- Carries one leg of a walking toy on a circle of 5 mm radius at 59 rpm. Four per toy, 400,000 a year.
- Datum: the shaft's axis; z points outward from 0.2 mm outside the gearbox's end face.
- Shaft: steel hexagon, 4.0 mm across flats, ending at z = 2.2. The driving gear's hub on it ends at z = -5.2.
- Gearbox: a plain greased bore round the shaft, 7.15 mm at its outer end (z = -0.2) and slightly wider inside.
- Leg link: a 5.2 mm hole, from z = 3.6 to 7.6, kept on by a 2.3 x 6 mm tapping screw with a 7 mm washer head.
- The leg leaves a hollow of 10.3 mm radius round the link hole's axis.
- A 70 N push on the foot puts up to 327 N across the leg's pivot, at z = 5.6.
- It must come off again for repair.

One piece has to grip a hexagon, run in the gearbox and carry the leg. Acetal does all three without bushes, and moulding gives the hexagon socket at no extra step.

The socket is 0.09 mm tight on the bar and 7.3 mm deep. It is pressed on until the bar meets the floor, which sets its place without a gauge, and it can be drawn off.

Pressing swells the hub, so it is moulded at 6.8 to 6.9 mm for the 7.15 mm bore.

The web is 3.4 mm thick. The pin is about 5 mm across and ends at z = 7.8, so the screw's washer leaves the link free.

Under 327 N the pin's root sees 327 x 2.2 / 12.4 = 58 MPa, close to acetal's yield near 65. With the crank square to the push, the socket also takes 327 N x 5 mm = 1.6 N m. Both need a test.

The 58 MPa leaves out the corner at the pin's root. Left sharp, it would take the stress there past yield and could start a crack, so it has a 0.3 mm radius; the link's hole is flared by 0.3 mm on that side and clears it. The radius blunts the corner but doesn't bring it under yield: at 0.3 mm on a 5 mm pin the stress still about doubles, to 2 x 58 = 116 MPa at the surface. The pin's test must be made with this radius, at the full 327 N.

The part in FreeCAD (millimetres):

```python
"""Crank. The hub runs in the gearbox, and is pressed on until the shaft's whole end meets the socket's floor."""

import math
import FreeCAD as App
import Part
from FreeCAD import Vector


def step(point, distance, angle):
    """The place that lies a distance from a point, at an angle from the first axis."""
    return point[0] + distance * math.cos(math.radians(angle)), point[1] + distance * math.sin(math.radians(angle))


CORE_DRAFT = 0.6
SHORT_SCREW = 6
PILOT_D = 1.8
SHAFT_FLATS = 4
SHAFT_LENGTH = 43.2
PRESS = 0.09
GEAR_END_X = 14.2
HUB_GAP = 0.1
CRANK_JOURNAL_D = 6.8  # a crank's hub swells when it is pressed on the hexagon, and must still run free
THROW = 5
CRANK_X = 19.4
CRANK_WEB = 3.4
CRANK_PIN_D = 5
PIN_ROOT_R = 0.3  # blunts the corner where the pin meets the web; the link's hole is flared to clear it
CRANK_END_X, CRANK_R = 27.2, 4.6


def oblong(u0, u1, v0, v1, radius, height, inset=0.0):
    """A closed wire round a rectangle with rounded corners, its sides moved in by inset."""
    centres = [(u1 - radius, v0 + radius), (u1 - radius, v1 - radius), (u0 + radius, v1 - radius), (u0 + radius, v0 + radius)]
    arcs = []
    for k, centre in enumerate(centres):
        arcs.append([Vector(*step(centre, radius - inset, 90 * k - 90 + turn), height) for turn in (0, 45, 90)])
    edges = []
    for arc, following in zip(arcs, arcs[1:] + arcs[:1]):
        edges.append(Part.Arc(*arc).toShape())
        edges.append(Part.LineSegment(arc[2], following[0]).toShape())
    return Part.Wire(edges)


def hexagon(flats, height):
    corners = [Vector(*step((0, 0), flats / 2 / math.cos(math.radians(30)), 60 * k), height) for k in range(6)]
    return Part.makePolygon(corners + corners[:1])


def post(point, d, start, end, draft=CORE_DRAFT, lead=0.0):
    """A round post or hole, d across at the start and narrowing by the draft; lead flares its start, or chamfers it if negative."""
    way, radius, length = math.copysign(1, end - start), d / 2, abs(end - start)
    axis = Vector(0, 0, way)
    mouth = Part.makeCone(radius + lead, radius, abs(lead), Vector(point[0], point[1], start), axis)
    shank = Part.makeCone(radius, radius - length * math.tan(math.radians(draft)), length - abs(lead),
                          Vector(point[0], point[1], start + way * abs(lead)), axis)
    return mouth.fuse(shank)


end, hub, floor = CRANK_END_X - CRANK_X, GEAR_END_X + HUB_GAP - CRANK_X, SHAFT_LENGTH / 2 - CRANK_X

sides = (-CRANK_R, THROW + CRANK_R, -CRANK_R, CRANK_R, CRANK_R - 0.1)
web = Part.makeLoft([oblong(*sides, 0), oblong(*sides, CRANK_WEB, CRANK_WEB * math.tan(math.radians(1)))], True, True)
pin = post((THROW, 0), CRANK_PIN_D - 0.04, end, CRANK_WEB - 0.5, -0.5, -0.3)
journal = post((0, 0), CRANK_JOURNAL_D, hub, 0, -0.55, -0.3)
crank = web.multiFuse([pin, journal]).removeSplitter()

pin_root = [e for e in crank.Edges
            if isinstance(e.Curve, Part.Circle) and (e.CenterOfMass - Vector(THROW, 0, CRANK_WEB)).Length < 0.01]
crank = crank.makeFillet(PIN_ROOT_R, pin_root)

flats = SHAFT_FLATS - PRESS
socket = Part.makeLoft([hexagon(flats + 2 * 0.3, hub), hexagon(flats, hub + 0.3), hexagon(flats, floor)], True, True)
pilot = post((THROW, 0), PILOT_D + 0.04, end, end - (SHORT_SCREW + 0.8), CORE_DRAFT, 0.2)
crank = crank.cut(socket).cut(pilot)

result = crank
Part.show(result)
```
